This is the upper half of a small underwater vehicle's flooded hull, 3,000 a year; with x forward, y to port and z up, it meets the lower half at z = 88 mm and the nose cover at x = 209, sweeping back to 164 at y = ±132. It carries four thrusters of 25 N, each with its shaft 41 mm outside a flat foot that has four screws (15 × 21 mm apart), two pins and a lead with an 11 mm connector: outlet centres lie at (101, ±142, 72), shafts leaning 29° inward towards the top, and at (18, ±130, 139), shafts level, toed 10°, feet inboard and 48° down. Screws rise from the lower half at (−40, ±72), (38, ±84), (142, ±58) and (153, ±118), a 2 mm top cover is screwed on at (168, ±33), (40, ±52) and (−85, ±35), and a foam float at (−5, ±31). Two more thrusters, carried by the lower half, rise into this one: their outlet centres lie at (−131, ±74, 44), shafts leaning 26° outward towards the top, feet inboard and turned 32° forward, with backings that reach 13 mm past the seam and leads that pass above these. At the tail a metal frame's boss, 22 × 9.5 mm, comes up through the shell from x = −183 to −161 and meets the 22 × 14 mm foot of a wing at z = 101.

The shell is flooded, so it carries thrust and knocks but no water pressure. PC-ABS, injection moulded with a 2.4 mm wall, suits that, and the flanks lean for draft. Round the thrusters the wall is 3 mm. A thrust of 25 N at 41 mm from the foot makes 1.0 N·m, which over 21 mm puts 49 N on a pair of screws, or about 24 N each.

The feet face four different ways, none along the mould's pull, so their holes are drilled in a jig. The front feet run below the seam. A buttress reaches 23 mm past it behind each, between two cheeks, so the foot's lower end has a backing.

The lower half's screws enter 6.4 mm bosses from below, so no heads show on this half. Under the top cover the shell is sunk 2.2 mm and has a window 46 mm wide, through which leads pass.

The model, in build123d:

```python
"""Upper shell."""

import math
from bisect import bisect
from functools import cache
from itertools import accumulate
from build123d import *

SIDES = (1, -1)  # port, starboard
Z = Vector(0, 0, 1)
DRAFT = 1.0
PLAY = 0.2  # between mouldings
CORNER_R = 1.3  # inside, where two walls of a moulding meet
SEAM_Z, WALL = 88, 2.4
TAIL_X, TAIL_ROUND = -190, 32
NOSE_X, NOSE_LAG, NOSE_HALF, LAG_POWER = 209, 45, 132, 1.6  # where the shells end and the bezel begins
NOSE_TOP, NOSE_BOTTOM, NOSE_FULL = 117, 62, 3.9
HULL_ROWS = [(TAIL_X + TAIL_ROUND, 0, 54, 124, 2.6, 68, 2.3), (-130, 0, 70, 138, 2.4, 58, 2.4), (-95, 0, 86, 150, 2.3, 46, 2.6),
             (-55, 0, 99, 157, 2.2, 41.4, 2.9), (-15, 0, 109, 159, 2.1, 41, 3.0), (30, 4, 118, 159, 2.0, 41, 3.0),
             (80, 14, 127, 155, 1.9, 41, 2.8), (130, 26, 133, 149, 1.8, 41, 2.6), (170, 36, 135, 139, 2.0, 44, 2.5),
             (194, 42, 134, 128, 2.6, 53, 2.9), (NOSE_X, NOSE_LAG, NOSE_HALF, NOSE_TOP, NOSE_FULL, NOSE_BOTTOM, NOSE_FULL),
             (218, 46, 130, 110, 4.8, 67, 4.6)]
POSTS = [(-40, 72), (38, 84), (142, 58)]  # shell screws
NOSE_POST, TAB_Z, TAB_T = (153, 118), 92, 2.2  # these screws pass through the bezel's tabs too
BOSS_D = 6.4
BOSS_L = 13
PILOT, CLEAR, PIN_DRAFT = 2.4, 3.2, 0.6  # for 2.9 mm thread-forming screws
SEAM_TABS_X = {1: (-5,), -1: (-62, 48)}
SEAM_TAB = (1.6, 7, 3.5)
PANEL_T, PANEL_SINK = 2.0, 2.2
PANEL_EDGE = [(195, 0), (193, 22), (186, 41), (172, 49), (150, 49), (122, 48), (97, 50), (72, 60), (46, 68), (0, 67), (-50, 59),
              (-90, 47), (-125, 37), (-155, 33), (-171, 21), (-176, 0)]
PANEL_SCREWS, PANEL_BOSS_L, CUP_D = [(168, 33), (40, 52), (-85, 35)], 9, 8
PANEL_WINDOW = (-133, 162, 46)  # in the shell under the panel: from x, to x, width
FOAM_SCREW_AT = (-5, 31)
FRAME_T = 9.53
FRAME_END_X = -183
FRAME_BOSS_L = 22
FRONT_AT, FRONT_CANT = (101, 142, 72), 29
MIDDLE_AT, MIDDLE_TOE, MIDDLE_ROLL = (18, 130, 139), 10, 48
REAR_AT, REAR_CANT, REAR_ROLL = (-131, 74, 44), 26, 32
FOOT_X = -41
FOOT_Z = (14, 58)
FOOT_SCREW_Y = 7.5
FOOT_SCREW_Z = (20, 41)
BUTTRESS_W, CHEEK_T, CHEEK_DEPTH = 32, 2.4, 19  # where a foot crosses the seam
BUTTRESSES = {"front": (23, 12), "rear": (13, 21)}  # how far it reaches past the seam, depth of the other shell's notch
LEAD_Z = 51
PLUG_HOLE = 12
WELL_R, WELL_FLAT, WELL_WALL, WELL_FLARE = 39.5, 13, 3, 8
WING_ROOT_Z = 101
NECK_ROWS, NECK_FOOT = [(-160.5, 7, 7), (-180, 7, 7), (-196, 6, 6), (-208, 5, 4)], (22, 14)  # x, half width, half height


def tan(angle):
    return math.tan(math.radians(angle))


def sin(angle):
    return math.sin(math.radians(angle))


def cos(angle):
    return math.cos(math.radians(angle))


def both(points):
    """Each point and its mirror image across the centre plane."""
    return [(p[0], s * p[1], *p[2:]) for p in points for s in (SIDES if p[1] else (1,))]


def pair(shape):
    return [shape, shape.mirror(Plane.XZ)]


def slab(z0, z1, size=700):
    return Solid.make_box(size, size, abs(z1 - z0), Plane((-size / 2, -size / 2, min(z0, z1))))


def peg(d, z0, z1, x=0, y=0, draft=DRAFT):
    """A round pin, d across at z0, that narrows towards z1 (or widens, if the draft is negative)."""
    foot, high = Plane((x, y, z0), z_dir=(0, 0, z1 - z0)), abs(z1 - z0)
    return Solid.make_cone(d / 2, d / 2 - high * tan(draft), high, foot) if draft else Solid.make_cylinder(d / 2, high, foot)


def pad(w, h, r, z0, z1, x=0, y=0, draft=DRAFT):
    """A rounded rectangle, w by h at z0, that narrows towards z1."""
    less = abs(z1 - z0) * tan(draft)
    with BuildPart() as block:
        for z, k in ((z0, 0), (z1, less)) if draft else ((z0, 0),):
            with BuildSketch(Plane((x, y, z))):
                RectangleRounded(w - 2 * k, h - 2 * k, max(r - k, 0.2))
        loft(ruled=True) if draft else extrude(amount=z1 - z0)
    return block.part.solid()


def rod(d, start, way, length):
    return Solid.make_cylinder(d / 2, length, Plane(start, z_dir=way))


def ridges(room):
    """The edges of a shell's room that leave a notch between two walls: neither its open sides nor its hollow creases."""
    meeting = {}
    for face in room.faces():
        for edge in face.edges():
            meeting.setdefault(edge, []).append(face.normal_at(edge @ 0.5))
    inner = [(edge, *normals) for edge, normals in meeting.items() if len(normals) == 2 and abs((edge @ 0.5).Z - SEAM_Z) > 2 and TAIL_X + TAIL_ROUND < (edge @ 0.5).X < NOSE_X - 10]
    return [edge for edge, a, b in inner if a.get_angle(b) > 20 and not room.is_inside(edge @ 0.5 + (a - b).normalized() * 0.15)]


def arch(x, lag, half, high, n, base, lean=2.5):
    """One section of a half body: a superellipse from flank to flank, which leans in from its base for draft."""
    turns = [k * math.pi / 400 for k in range(401)]
    fine = []
    for k, t in enumerate(turns):
        rise = math.sin(t) ** (2 / n) if 0 < k < 400 else 0
        across = math.copysign(abs(math.cos(t)) ** (2 / n), math.cos(t))
        fine.append(Vector(x - lag * abs(across) ** LAG_POWER, (half - tan(lean) * abs(high) * rise) * across, base + high * rise))
    run = [0, *accumulate((b - a).length for a, b in zip(fine, fine[1:]))]
    marks = [run[-1] * (k / 16 - 0.06 * math.sin(k * math.pi / 8)) for k in range(17)]
    spots = [(bisect(run, s) - 1, s) for s in marks[1:-1]]
    points = [fine[0], *(fine[i] + (fine[i + 1] - fine[i]) * ((s - run[i]) / (run[i + 1] - run[i])) for i, s in spots), fine[-1]]
    ways = [Vector(0, -tan(lean), way * math.copysign(1, high)).normalized() * marks[1] for way in (1, -1)]
    return Edge.make_spline(points, ways, parameters=list(range(17)), scale=False)


def even(rows, count):
    """Rows at even steps, on curves that pass through the given ones without overshoot."""
    steps = [math.hypot(b[0] - a[0], max(abs(b[2] - a[2]), abs(b[3] - a[3]))) for a, b in zip(rows, rows[1:])]
    rates = [[(v - u) / h for u, v in zip(a, b)] for a, b, h in zip(rows, rows[1:], steps)]
    slopes = [rates[0], *([2 * p * q / (p + q) if p * q > 0 else 0 for p, q in zip(a, b)] for a, b in zip(rates, rates[1:])), rates[-1]]
    out = []
    for i in range(count):
        s, k = i * sum(steps) / (count - 1), 0
        while k < len(steps) - 1 and s > steps[k]:
            s, k = s - steps[k], k + 1
        t, h = s / steps[k], steps[k]
        out.append([(1 + 2 * t) * (1 - t) ** 2 * a + t * (1 - t) ** 2 * h * p + t * t * (3 - 2 * t) * b + t * t * (t - 1) * h * q
                    for a, b, p, q in zip(rows[k], rows[k + 1], slopes[k], slopes[k + 1])])
    return out


def vault(rows, base, count):
    """A smooth solid on a flat base through rows of (x, lag, half width, height, fullness), closed by flat ends."""
    curves = [arch(*row, base) for row in even(rows, count)]
    end = arch(rows[-1][0] + 5, 0, rows[-1][2] - 2, 0.8 * rows[-1][3], rows[-1][4], base)
    roof = [*Shell.make_loft([Wire([c]) for c in curves]).faces(), *Shell.make_loft([Wire([curves[-1]]), Wire([end])], ruled=True).faces()]
    sills = [Edge.make_line(c @ 1, c @ 0) for c in (curves[0], end)]
    eaves = [e for face in roof for e in face.edges() if abs((e @ 0.5).Z - base) < 0.01]
    floor = Face(Wire.combine([*eaves, *sills], tol=1e-3)[0])
    return Solid(Shell([*roof, floor, Face(Wire([curves[0], sills[0]])), Face(Wire([end, sills[1]]))])).fix()


@cache
def skin(side, depth):
    """The hull's upper (1) or lower (-1) half, less a layer of that depth. It reaches a little past the seam."""
    base = SEAM_Z - side * (1 + depth / 4)
    rows = [(x, lag, half, *((top - base, n_top) if side > 0 else (base - bottom, n_bottom))) for x, lag, half, top, n_top, bottom, n_bottom in HULL_ROWS]
    inner = []
    for k, (x, lag, half, high, n) in enumerate(rows):
        a, b = rows[max(k - 1, 0)], rows[min(k + 1, len(rows) - 1)]
        wide, tall = (math.hypot(1, (b[i] - a[i]) / (b[0] - a[0])) for i in (2, 3))
        inner.append((x, lag, half - depth * wide, side * (high - depth * tall), n))
    x, _, half, high, n = inner[0]
    reach = TAIL_ROUND - depth
    tail = [(x - reach * (1 - f ** 1.8) ** (1 / 1.4), 0, half * f, high * f, n) for f in (0.12, 0.25, 0.4, 0.55, 0.7, 0.85)]
    return vault(tail + inner, base, 40)


def station(name, side):
    """A thruster's frame: its outlet's centre, z along the shaft, x away from the hull."""
    if name == "front":
        at, axis, out = FRONT_AT, Vector(0, -sin(FRONT_CANT), cos(FRONT_CANT)), Vector(0, cos(FRONT_CANT), sin(FRONT_CANT))
    elif name == "middle":
        at, axis = MIDDLE_AT, Vector(-cos(MIDDLE_TOE), -sin(MIDDLE_TOE), 0)
        out = Vector(-sin(MIDDLE_TOE), cos(MIDDLE_TOE), 0) * cos(MIDDLE_ROLL) + Vector(0, 0, sin(MIDDLE_ROLL))
    else:
        at, axis = REAR_AT, Vector(0, sin(REAR_CANT), cos(REAR_CANT))
        out = Vector(0, cos(REAR_CANT), -sin(REAR_CANT)) * cos(REAR_ROLL) + Vector(-sin(REAR_ROLL), 0, 0)
    flip = lambda v: Vector(tuple(v)[0], side * tuple(v)[1], tuple(v)[2])
    return Plane(flip(at), flip(out), flip(axis))


def well_outline(depth, swing=0):
    """Section of the hollow round a duct: a flat for the foot, and flanks that flare outward."""
    at = lambda angle, r: Vector(r * cos(angle), r * sin(angle))
    halves = []
    for s in SIDES:
        corner, edge = Vector(FOOT_X - depth, s * (WELL_FLAT + depth / 4)), swing + s * (90 + WELL_FLARE)
        flank = at(edge, WELL_R + depth)
        between = at((math.degrees(math.atan2(corner.Y, corner.X)) + edge) / 2, WELL_R + depth + 1.5)
        halves.append((corner, between, flank, flank + at(swing + s * WELL_FLARE, 65)))
    edges = [e for h in halves for e in (Edge.make_three_point_arc(*h[:3]), Edge.make_line(*h[2:]))]
    return Wire([*edges, *(Edge.make_line(halves[0][k], halves[1][k]) for k in (0, 3))])


@cache
def wells(side, depth):
    """What the ducts take out of the upper or lower half. A well follows its duct in the half that carries it, and stands upright in the other."""
    shapes = {"front": (0, ((0, -60), (0, FOOT_Z[1] + 3), (24, 125))), "rear": (-REAR_ROLL, ((0, -60), (0, 150))),
              "middle": (0, ((20, -45), (0, FOOT_Z[0] - 5), (0, FOOT_Z[1] + 5), (20, 115)))}
    out = []
    for name, (swing, steps) in shapes.items():
        well = station(name, 1) * Solid.make_loft([Pos(x, 0, z) * well_outline(depth, swing) for x, z in steps], ruled=True)
        if side == CARRIER[name]:
            out += pair(well)
        elif name != "middle":
            mouth = (well & slab(SEAM_Z - side * 3, SEAM_Z + side * 3)).faces().sort_by(Axis.Z)[0 if side > 0 else -1]
            out += pair(Solid.extrude(mouth, Vector(0, -tan(WELL_FLARE), side) * 90))
    return out


def surface_z(x, y, side, depth):
    """Height of the hull's upper or lower surface over a point of the plan."""
    hits = skin(side, depth).find_intersection_points(Axis((x, y, SEAM_Z), (0, 0, side)))
    return side * max(side * point.Z for point, _ in hits)


def behind(points, shift=0, z0=0, z1=180, lean=0):
    """All that lies aft of a curve in plan, given from the centre line outward. It may lean aft towards z1."""
    line = [Vector(x + shift, y, z0) for x, y in [*((x, -y) for x, y in points[:0:-1]), *points]]
    corners = [line[-1], Vector(-300, line[-1].Y, z0), Vector(-300, line[0].Y, z0), line[0]]
    outline = Wire([Edge.make_spline(line), *(Edge.make_line(a, b) for a, b in zip(corners, corners[1:]))])
    return Solid.extrude(Face(outline), (-tan(lean) * abs(z1 - z0), 0, z1 - z0))


CARRIER = {"front": 1, "middle": 1, "rear": -1}  # the shell that each pair of ducts is screwed to
NOSE_EDGE = [(NOSE_X - NOSE_LAG * (y / NOSE_HALF) ** LAG_POWER, y) for y in (0, 30, 60, 90, 120, 150)]


@cache
def panel_prism(grow):
    """The top panel's outline, grown by so much, as an upright prism."""
    ring = [Vector(p) for p in [*PANEL_EDGE, *((x, -y) for x, y in PANEL_EDGE[-2:0:-1])]]
    normals = [(ring[(k + 1) % len(ring)] - ring[k - 1]).cross(Vector(0, 0, 1)).normalized() for k in range(len(ring))]
    edge = Edge.make_spline([p + n * grow + Vector(0, 0, 96) for p, n in zip(ring, normals)], periodic=True)
    return Solid.extrude(Face(Wire([edge])), (0, 0, 80))


@cache
def shell_posts():
    """Each shell screw: x, y and the height of its post's top."""
    return both([*((x, y, round(surface_z(x, y, 1, WALL)) - BOSS_L) for x, y in POSTS), (*NOSE_POST, TAB_Z)])


@cache
def panel_seats():
    return both([(x, y, round(surface_z(x, y, 1, PANEL_T)) - PANEL_BOSS_L) for x, y in PANEL_SCREWS])


@cache
def float_seats():
    """The ends of the bosses to which the float is screwed."""
    return both([(*FOAM_SCREW_AT, round(surface_z(*FOAM_SCREW_AT, 1, PANEL_SINK + WALL)) - BOSS_L)])


FOOT_SCREWS = [(s * FOOT_SCREW_Y, z) for z in FOOT_SCREW_Z for s in SIDES]
FOOT_PINS = [(s * (FOOT_SCREW_Y + 1), sum(FOOT_SCREW_Z) / 2) for s in SIDES]


def foot_holes(side):
    """Drilled holes for the ducts' screws, pins and plugs: diameter, mouth on the outside, direction."""
    spots = [(CLEAR, y, z) for y, z in (*FOOT_SCREWS, *FOOT_PINS)] + [(PLUG_HOLE, 0, LEAD_Z)] * (side > 0)
    frames = [station(name, s) for name in CARRIER if CARRIER[name] == side for s in SIDES]
    return [(d, f.from_local_coords((FOOT_X, y, z)), -f.x_dir) for f in frames for d, y, z in spots]


def buttress_frame(name):
    """On the seam, in the plane of a foot: x points out of the hull, z past the seam from the shell that carries the duct."""
    foot = station(name, 1)
    out, middle = Vector(foot.x_dir.X, foot.x_dir.Y, 0).normalized(), foot.from_local_coords((FOOT_X, 0, sum(FOOT_SCREW_Z) / 2))
    along = Z - foot.x_dir * foot.x_dir.Z
    return Plane(middle + along * ((SEAM_Z - middle.Z) / along.Z), out, Z * -CARRIER[name])


def before_foot(name, depth=0):
    """All that lies on the duct's side of its foot's plane, which may be sunk by a depth."""
    return station(name, 1) * Solid.make_box(80, 160, 160, Plane((FOOT_X - depth, -80, -40)))


def buttress_room(name, less=0, draft=0.5):
    """The block in which a buttress stands, from the seam to its end."""
    reach = BUTTRESSES[name][0]
    ahead = reach * tan(math.degrees(math.asin(abs(station(name, 1).x_dir.Z)))) - 0.4
    return buttress_frame(name) * pad(ahead + CHEEK_DEPTH + 4 * less, BUTTRESS_W - 2 * less, 0.5, 0, reach + less, (ahead - CHEEK_DEPTH) / 2, draft=draft)


def buttress(name):
    """A tongue that backs the foot beyond the seam, between two cheeks. Their corners are rounded, and the rounds run out towards the seam."""
    frame, (reach, notch) = buttress_frame(name), BUTTRESSES[name]
    corners = [(-CHEEK_DEPTH - 1, 2), (-8, min(notch, reach) - 1.8), (2, min(notch, reach) + 0.2), (6, reach + 1), (-CHEEK_DEPTH - 1, reach + 3)]
    slope = frame * Solid.extrude(Face(Wire.make_polygon([(x, -BUTTRESS_W, z) for x, z in corners])), (0, 2 * BUTTRESS_W, 0))
    between, ahead = buttress_room(name, CHEEK_T, -0.5), before_foot(name, WELL_WALL)
    channel = between.cut(ahead).solid()
    back = channel.faces().filter_by(GeomType.PLANE).sort_by(lambda face: face.normal_at().dot(station(name, 1).x_dir))[-1]
    rounded = channel.fillet(CORNER_R, back.edges().sort_by(lambda edge: abs((edge % 0.5).Z))[-2:])
    run_out = channel & (frame * pad(2 * CHEEK_DEPTH, 2 * BUTTRESS_W, 1, -1, reach, PLAY - WELL_WALL - CHEEK_DEPTH, draft=-DRAFT))
    return buttress_room(name).cut(before_foot(name), slope.cut(ahead), rounded, run_out)


def buttresses(side):
    return [shape for name in BUTTRESSES if CARRIER[name] == side for shape in pair(buttress(name))]


def cheek_ribs(side):
    """The cheeks run on inside their shell, as ribs behind the well."""
    rib = lambda s: pad(CHEEK_DEPTH + 4, CHEEK_T, 0.5, 0, -50, 2 - CHEEK_DEPTH / 2, s * (BUTTRESS_W - CHEEK_T) / 2, -0.5)
    return [shape for name in BUTTRESSES if CARRIER[name] == side for s in SIDES for shape in pair(buttress_frame(name) * rib(s))]


def buttress_notches(side):
    """Each shell's rim laps over the other's buttresses, and the rear leads pass above theirs."""
    notch = lambda deep: pad(2 * CHEEK_DEPTH, BUTTRESS_W + 2 * PLAY, 0.5, -1, deep, draft=0.5)
    return [shape for name in BUTTRESSES if CARRIER[name] != side for shape in pair(buttress_frame(name) * notch(BUTTRESSES[name][1]))]


@cache
def seam_tabs(side):
    """Ribs inside a shell's wall, and their tips, which reach past the seam and lead the other shell's wall home."""
    (thick, wide, past), ribs, tips = SEAM_TAB, [], []
    for x in SEAM_TABS_X[side]:
        y = max(point.Y for point, _ in skin(-side, WALL).find_intersection_points(Axis((x - thick / 2, 0, SEAM_Z - side * 0.5), (0, 1, 0)))) - PLAY
        ribs += pair(pad(thick, wide + 2, 0.3, SEAM_Z, SEAM_Z + side * 40, x, y + 1 - wide / 2, -0.5))
        ends = [Plane((x, y - back, z)) * Wire.make_rect(thick - less, wide - 2 * (back - wide / 2) - less) for back, z, less in ((wide / 2, SEAM_Z, 0), (wide / 2 + 0.7, SEAM_Z - side * past, 0.15))]
        tips += pair(Solid.make_loft(ends, ruled=True))
    return ribs, tips


def upper_form(depth):
    """The upper shell as a solid, less a layer of that depth. Less the whole wall it is the room inside, whose corners at the front and rear wells are rounded."""
    hollows = wells(1, depth * WELL_WALL / WALL)
    with BuildPart() as form:
        add(skin(1, depth))
        add(hollows[:4], mode=Mode.SUBTRACT)
        if depth == WALL:
            fillet(ridges(form.part), CORNER_R)
        add(hollows[4:], mode=Mode.SUBTRACT)
        add(panel_prism(PLAY + depth).cut(skin(1, PANEL_SINK + depth)), mode=Mode.SUBTRACT)
        add([peg(CUP_D + 2 * depth, z - depth, 170, x, y, -DRAFT) for x, y, z in panel_seats()], mode=Mode.SUBTRACT)
        add(pad(50 + 2 * depth, NECK_FOOT[1] + 2 + 2 * depth, 1.5 + depth, WING_ROOT_Z - depth, 140, NECK_ROWS[0][0] - 24.2, draft=-DRAFT), mode=Mode.SUBTRACT)
    return form.part


drilled = True

with BuildPart() as shell:
    add(upper_form(0))
    add(behind(NOSE_EDGE, 0, SEAM_Z, 180, 1.5), mode=Mode.INTERSECT)
    bosses = [peg(BOSS_D, z + TAB_T * (z == TAB_Z), 175, x, y, -0.5) for x, y, z in (*shell_posts(), *float_seats())]
    ribs, tips = seam_tabs(1)
    add(upper_form(WALL).cut(*bosses, *ribs, *cheek_ribs(1)), mode=Mode.SUBTRACT)
    add([*tips, *buttresses(1)])
    add(buttress_notches(1), mode=Mode.SUBTRACT)
    add([peg(PILOT, z - 1, z + BOSS_L - 0.5, x, y, PIN_DRAFT) for x, y, z in (*shell_posts(), *float_seats())], mode=Mode.SUBTRACT)
    add([peg(CLEAR, z - 4, z + 1, x, y, 0) for x, y, z in panel_seats()], mode=Mode.SUBTRACT)
    add(pad(FRAME_BOSS_L + 2 * PLAY, FRAME_T + 2 * PLAY, 0.2, WING_ROOT_Z + 1, WING_ROOT_Z - WALL - 0.5, FRAME_END_X + FRAME_BOSS_L / 2, draft=-DRAFT), mode=Mode.SUBTRACT)
    x0, x1, wide = PANEL_WINDOW
    add(pad(x1 - x0, wide, 14, 122, 170, (x0 + x1) / 2, draft=-DRAFT), mode=Mode.SUBTRACT)
    if drilled:
        add([rod(d, at - way, way, WELL_WALL + 2) for d, at, way in foot_holes(1)], mode=Mode.SUBTRACT)

result = shell.part
```
